- Permanent pivot between two half-lapped lugs of brittle cast iron, in a hand-worked nutcracker.
- Datum: the plane between the lugs.
- Turning lug: from 0.05 to 6.5 mm on the near side, with a 6.5 mm hole, a 0.3 mm chamfer and a flat seat 9.5 mm across.
- Fixed lug: from 0.05 to 5.5 mm on the far side, with a 4.9 mm hole and a flat about 9.5 mm across.
- Paint adds about 0.04 mm to each iron face, the bores included.
- Motion: 70° by hand. The turning lug must fall freely under its own weight after assembly.
- Load: 1,210 N across the pivot, passed from one lug to the other.
- The near end is on show; used indoors.
- 10,000 a year.

Closing a plain rivet would squeeze the lugs together and swell it in its holes. So this one has a shoulder that seats on the fixed lug, bearing on a ring 0.7 mm wide, and only its hollow end is rolled over, to 7.4 mm across.

The shank is 6.75 mm long against 6.45 mm of turning lug, which leaves 0.3 mm of end play for paint and scatter. Its 6.35 mm diameter leaves 0.15 mm in the hole, or 0.07 mm while the paint is fresh.

The 4.8 mm tail is solid where the lugs meet and carries 1,210/18.1 = 67 MPa in shear. The 3.4 mm hollow reaches only 0.5 mm into the lug once set, so the solid part is left alone.

Soft C10C steel suits both cold heading and rolling over. The head is 9 mm across and 2 mm thick, to sit within the seat. Brass plating covers the end on show.

CAD program (CadQuery, mm):

```python
"""Rivet. As set, with its origin on the castings' middle plane."""

import cadquery as cq

HEAD_D, HEAD_H, HEAD_EDGE, NECK_R = 9, 2, 0.5, 0.2
LEVER_HOLE = 6.5
JAW_HOLE = 4.9
SHANK_D, TAIL_D = LEVER_HOLE - 0.15, JAW_HOLE - 0.1  # paint takes 0.08 of each play
HOLLOW_D, HOLLOW_DEPTH, SET_D = 3.4, 0.5, 7.4  # the hollow reaches so deep into the lug; the rolled end
SEAT_Z = 6.5
END_PLAY = 0.3  # the shank is so much longer than the lever's lug, so that the painted lever stays free
LAP_GAP = 0.05  # from each lug's face to the middle plane
HEAD_Z = SEAT_Z + END_PLAY - 2 * LAP_GAP
LUG_HALF = 5.5

head, shank, tail, hollow = HEAD_D / 2, SHANK_D / 2, TAIL_D / 2, HOLLOW_D / 2
floor = HOLLOW_DEPTH - LUG_HALF
roll = (SET_D / 2 - hollow) / 2

rivet = (
    cq.Workplane("XZ")
    .moveTo(hollow, -LUG_HALF)
    .lineTo(hollow, floor)
    .lineTo(0, floor)
    .lineTo(0, HEAD_Z + HEAD_H)
    .lineTo(head, HEAD_Z + HEAD_H)
    .lineTo(head, HEAD_Z)
    .lineTo(shank, HEAD_Z)
    .lineTo(shank, -LAP_GAP)
    .lineTo(tail, -LAP_GAP)
    .lineTo(tail, -LUG_HALF)
    .lineTo(SET_D / 2, -LUG_HALF)
    .threePointArc((hollow + roll, -LUG_HALF - roll), (hollow, -LUG_HALF))
    .close()
    .revolve(360, (0, 0), (0, 1))
)
rivet = rivet.faces(">Z").edges().fillet(HEAD_EDGE)
rivet = rivet.edges(
    cq.selectors.BoxSelector((-head, -head, HEAD_Z - 0.01), (head, head, HEAD_Z + 0.01))
).fillet(NECK_R)

result = rivet
```
